Oil that escapes a diffusion pump is caught in a small upright can, and this pipe cools the can. Take the can's axis as origin: x points away from the pump, y lies 90 degrees counter-clockwise from it, seen from above. Heights are below the pump's inlet face.

The can is 73 mm across, from 297 to 438 mm. Four plates inside, between 325 and 370 mm, pass their heat to its wall. A 47.6 mm spout joins it on the pump's side at 407.7 mm.

Water arrives through a sleeve, 12.7 mm outside, 9.8 mm bore and 12 mm long, centred at x −21.5, y −40.6, height 379. It flows nearly along +x. It leaves at x 41, y 60, height 303, toward +y, where a compression coupling grips 15 mm of 9.5 mm tube.

The flow is 120 l/h at up to 6 bar. One per pump, 300 pumps a year.

The heat comes from plates in the can's upper part, so the coil has to surround just that part. It climbs from 379 to 303 mm below the inlet in 2.26 turns, past all four plates and above the spout. It is coiled from 9.5 × 1.2 mm tube and brazed to the can. 304L resists the water without a coat.

The centre line's radius is 41.4 mm, which leaves 0.1 mm at the can for braze. A straight of 20 mm leads in from the sleeve's middle. The sleeve's near end then lies 14 mm before the pipe touches the can, and clears it by √((41.4 − 6.35)² + 14²) − 36.5 = 1.2 mm. A 10 mm straight would make them collide.

The outlet leg is level and 60 mm long, so the coupling grips straight tube beyond the can. Short curves ease both level legs into the coil's climb. At 6 bar the tube's stress is 0.6 × 7.1/(2 × 1.2) = 1.8 MPa.

CAD program (build123d, mm):

```python
"""Condenser coil. The origin lies on the pump's axis at its inlet face, with z up; the can's axis stands 160 mm from it, 11 degrees clockwise from x, seen from above."""

from math import acos, atan2, cos, degrees, radians, sin
from build123d import *

WALL = 1.52
TUBE_WALL = 1.5
PLAY = 0.1
NECK_R, BELT_R, BOILER_D, KNUCKLE, CONE_BLEND = 78.5, 122, 158.75, 8, 50
BOILER_R = BOILER_D / 2 - TUBE_WALL
NECK_TOP, NECK_END, BELT_TOP, SEAM, BELT_END, CONE_END, BOILER_TOP, FLOOR = -10, -45, -92, -98, -160, -330, -338, -519
SHOULDER = [(NECK_R, NECK_TOP), (NECK_R, NECK_END), (BELT_R, BELT_TOP), (BELT_R, SEAM)]
CONE = [(BELT_R, SEAM), (BELT_R, BELT_END), (BOILER_R, CONE_END), (BOILER_R, BOILER_TOP)]
PIPE_D, PIPE_WALL, PIPE_BEND = 9.525, 1.2, 24
BRAZE = 0.08
COIL_PITCH = 25
COIL_Z = -73
COIL_AT = 90
SPOUT_AT = -11
SPOUT_Z = -407.7
CAN_X = 160
CAN_D = 73.025
CAN_COIL_Z, OUTLET_L = -303, 60
LEAVE_AT, SPOUT_PITCH, CROSSING_Y, CROSSING_L = 29, 12, -39, 20


def polar(r, angle, z=0):
    return Vector(r * cos(radians(angle)), r * sin(radians(angle)), z)


BODY = Wire(FilletPolyline(SHOULDER[:3] + CONE[1:3] + [(BOILER_R, FLOOR)], radius=[KNUCKLE, KNUCKLE, CONE_BLEND, CONE_BLEND]).edges())
LANE = BODY.offset_2d(WALL + PIPE_D / 2 + BRAZE, side=Side.LEFT, closed=False)


def on_body(angle):
    """Place and heading of the pump's own water coil, which feeds this one, where it lies on the pump's wall; it winds down as the angle falls."""
    def place(a):
        z = COIL_Z + COIL_PITCH * (a - COIL_AT) / 360
        return polar(LANE.intersect(Axis((0, z, 0), (1, 0, 0)))[0].X, a, z)
    return place(angle), (place(angle - 1) - place(angle + 1)).normalized()


def bent(*corners, radius=PIPE_BEND):
    return Wire(FilletPolyline(corners, radius=radius).edges()).order_edges()


def backing_run():
    """From the wall once round the spout, and across to the coil on the can: two lists of edges that meet in a sleeve."""
    turn = Rot(0, 0, SPOUT_AT)
    place, heading = (v.rotate(Axis.Z, -SPOUT_AT) for v in on_body(SPOUT_AT + LEAVE_AT - 12 * 360))
    x, radius = (BOILER_D + PIPE_D) / 2 + BRAZE, (CAN_D + PIPE_D) / 2 + BRAZE
    corner = place + heading * ((x - place.X) / heading.X)
    loop = Plane((x, 0, SPOUT_Z), x_dir=(0, 0, 1), z_dir=(1, 0, 0)) * Edge.make_helix(SPOUT_PITCH, SPOUT_PITCH, corner.Z - SPOUT_Z)
    reach = Vector(x + SPOUT_PITCH - CAN_X, CROSSING_Y)
    start, rise = 360 + degrees(atan2(reach.Y, reach.X) + acos(radius / reach.length)), CAN_COIL_Z - corner.Z
    coil = Pos(CAN_X, 0, corner.Z) * Rot(0, 0, start) * Edge.make_helix(rise / (3 - start / 360), rise, radius)
    way = polar(1, start + 90)
    joint = coil @ 0 - way * CROSSING_L
    first = [*bent(place, corner, loop @ 0), loop, *bent(loop @ 1, loop @ 1 + (0, CROSSING_Y), joint - way * PLAY)]
    second = [Edge.make_line(joint + way * PLAY, coil @ 0), coil, Edge.make_line(coil @ 1, coil @ 1 + (0, OUTLET_L))]
    return [turn * edge for edge in first], [turn * edge for edge in second]


def condenser_coil_path():
    return backing_run()[1]


path = condenser_coil_path()

path = list(path)
for k in reversed(range(len(path) - 1)):
    a, b = path[k:k + 2]
    if (a % 1).dot(b % 0) < 0.9999:  # a level leg eases into the pitch of its coil
        a, b = a.trim(0, 1 - 3 / a.length), b.trim(3 / b.length, 1)
        path[k:k + 2] = a, Edge.make_spline([a @ 1, b @ 0], [a % 1, b % 0]), b
with BuildPart() as part:
    with BuildSketch(Plane(path[0] @ 0, z_dir=path[0] % 0)):
        Circle(PIPE_D / 2)
        Circle(PIPE_D / 2 - PIPE_WALL, mode=Mode.SUBTRACT)
    sweep(path=Wire(path))

result = part.part
```
